A derailleur's motor turns a single-start steel worm, and this wheel takes its motion to a small gear shaft at a ratio of 1:36. The worm is right-handed, of module 0.3, 5.4 mm in pitch diameter and 3.2 degrees in lead angle; its axis crosses the shaft's at right angles, 8.1 mm away. On the shaft, the wheel's seat is 3.03 mm in diameter and starts at a shoulder; its free end, over which the wheel goes on, has a square edge. The worm's axis lies 1.0 mm behind that shoulder, and a fixed bearing boss stands 2.35 mm behind it, both with the shaft midway in its end play of 0.15 mm either way. The teeth carry up to 7 N, sliding all the time in grease, in a closed housing. 60,000 wheels are needed a year.

Nearly all the motion at these teeth is sliding, so the material matters more than strength. Phosphor bronze runs well against steel. With 7 N on a tooth 2 mm wide, the root sees only about 30 MPa.

The ratio asks for 36 teeth, which at module 0.3 gives a pitch diameter of 10.8 mm and fits the 8.1 mm between the axes.

The teeth are plain helical ones at the worm's lead angle, not hollowed to wrap round it. Contact is smaller, but the load is light, the wheel's position along its shaft is not critical, and a hob cuts the teeth straight through. The blank is turned, reamed and parted from bar first.

The wheel is 2 mm wide, so with the shaft midway in its play it lies evenly about the worm's axis and 0.35 mm clear of the boss. With the shaft slid fully back, 0.2 mm is left. A 3.0 mm bore is pressed on the 3.03 mm seat, which carries the torque of about 38 N mm without a key. The seat's edge is square, so with a square-edged bore nothing would lead the wheel on, and it would start askew and shave. Both ends of the bore therefore have a 0.1 mm chamfer, which opens them to 3.2 mm, 0.17 mm more than the seat; the wheel can go on either way round.

The model, in FreeCAD:

```python
"""Worm wheel. Right-handed like the worm; a tooth points along x in the middle plane."""

from math import acos, asin, atan, cos, degrees, pi, radians, sin, tan

import FreeCAD as App
import Part
from FreeCAD import Vector


def polar(r, angle):
    return Vector(r * cos(radians(angle)), r * sin(radians(angle)), 0)


WORM_M = 0.3
WORM_D = 5.4
WHEEL_Z = 36
BACKLASH = 0.04
HELIX = degrees(atan(WORM_M / WORM_D))  # the worm's lead angle: it locks itself
WHEEL_BORE = 3
BORE_CHAMFER = 0.1  # at both ends, leads the wheel onto its square-edged seat
WHEEL_X = (22.5, 24.5)


def teeth(module, count, shift, first, addendum=0.9):
    """Involute teeth of 20 degrees; one points along the angle first."""
    pitch = module * count / 2
    base, root, tip = pitch * cos(radians(20)), pitch + module * (shift - 1.25), pitch + module * (shift + addendum)
    involute = lambda r: tan(acos(base / r)) - acos(base / r)
    half = lambda r: degrees((pi / 2 + 2 * shift * tan(radians(20)) - BACKLASH / module) / count + involute(pitch) - involute(r))
    foot = max(base, root + 0.15)
    middle = (foot + tip) / 2
    heel = degrees(asin(foot / root * sin(radians(half(foot)))))  # parallel flanks below the foot
    start = polar(root, first - heel)
    point = start
    edges = []
    for k in range(count):
        a = first + k * 360 / count
        foot_1, tip_1 = polar(foot, a - half(foot)), polar(tip, a - half(tip))
        tip_2, foot_2 = polar(tip, a + half(tip)), polar(foot, a + half(foot))
        heel_2 = polar(root, a + heel)
        following = polar(root, a + 360 / count - heel) if k < count - 1 else start
        edges += [
            Part.LineSegment(point, foot_1).toShape(),
            Part.Arc(foot_1, polar(middle, a - half(middle)), tip_1).toShape(),
            Part.LineSegment(tip_1, tip_2).toShape(),
            Part.Arc(tip_2, polar(middle, a + half(middle)), foot_2).toShape(),
            Part.LineSegment(foot_2, heel_2).toShape(),
            Part.LineSegment(heel_2, following).toShape(),
        ]
        point = following
    return Part.Wire(edges)


def twist_extrude(profile, height, angle):
    """Solid of a profile that rises along z and turns by the angle."""
    spine = Part.Wire([Part.makeLine(Vector(0, 0, 0), Vector(0, 0, height))])
    helix = Part.Wire(Part.makeHelix(360 / angle * height, height, 1).Edges)
    pipe = Part.BRepOffsetAPI.MakePipeShell(spine)
    pipe.setAuxiliarySpine(helix, True, 0)
    pipe.add(profile)
    pipe.build()
    pipe.makeSolid()
    return pipe.shape()


width = WHEEL_X[1] - WHEEL_X[0]
twist = degrees(2 * width * tan(radians(HELIX)) / (WORM_M * WHEEL_Z))
r, c = WHEEL_BORE / 2, BORE_CHAMFER
outline = [(0, 0), (r + c, 0), (r, c), (r, width - c), (r + c, width), (0, width), (0, 0)]
bore = Part.Face(Part.makePolygon([Vector(x, 0, z) for x, z in outline])).revolve(
    Vector(0, 0, 0), Vector(0, 0, 1), 360
)

result = twist_extrude(teeth(WORM_M, WHEEL_Z, 0, -twist / 2, addendum=1), width, twist).cut(bore)
Part.show(result)
```
